- Gives a robot's fingertip its grip, on the flat of the tip and round its nose.
- Tip, measured from its joint (x toward the nose, y toward the object): a flat at y 7 runs from a step near x 15 to x 28, then a 5 mm radius turns down to the end face at x 33. That face stays flat down to y 0.
- The tip is 18 mm wide. Behind the step its metal stands at y 9.
- Contact force: up to 20 N, pressing or sliding, against boxes and household things.
- It must be replaceable.
- 100 a year, for eight fingers and two thumbs.

A moulded cap would fit best, but a hundred a year don't pay for a mould. A strip of 2 mm rubber, cut by laser and curved over a form, does the same job and is bonded on.

At 2 mm its surface comes level with the metal behind the step, so a flat face slides over both. But the step slopes from x 11 at the top to x 16 on the flat, and the strip starts at x 19. That leaves a groove 2 mm deep, about 3 mm wide at the bottom and 8 mm at the top. A thin edge can catch there and lift the rubber, so the groove is to be filled level with flexible adhesive when the pad is bonded on. It is 16 mm wide, which keeps its edges 1 mm inside the tip's.

The strip covers 9 mm of the flat, turns round the nose and ends at y 0.5, so a thing picked off a table meets rubber first. Flattened, it is about 20 mm long. Round the nose its outer face stretches by 1 / 6, or 17%, which is little for rubber.

The bond covers about 300 mm². A sliding force of 20 N loads it with less than 0.1 MPa, and a worn pad can still be peeled off.

CAD program (CadQuery, mm):

```python
"""Finger pad."""

import cadquery as cq

PHALANX = (48, 35, 35)
FINGER_R = 9
PAD_L = 16
PAD_W = 16
PAD_H = 2
PAD_LAP = 1.5
NOSE_R = 7


def make_finger_pad():
    """It runs round the tip's nose."""
    r, end, start, edge = FINGER_R, PHALANX[2], PHALANX[2] - PAD_L, FINGER_R - NOSE_R - PAD_LAP
    return (
        cq.Workplane("XY")
        .moveTo(start, r)
        .lineTo(end - NOSE_R, r)
        .tangentArcPoint((end, r - NOSE_R), relative=False)
        .lineTo(end, edge)
        .lineTo(end - PAD_H, edge)
        .lineTo(end - PAD_H, r - NOSE_R)
        .tangentArcPoint((end - NOSE_R, r - PAD_H), relative=False)
        .lineTo(start, r - PAD_H)
        .close()
        .extrude(PAD_W / 2, both=True)
    )


result = make_finger_pad()
```
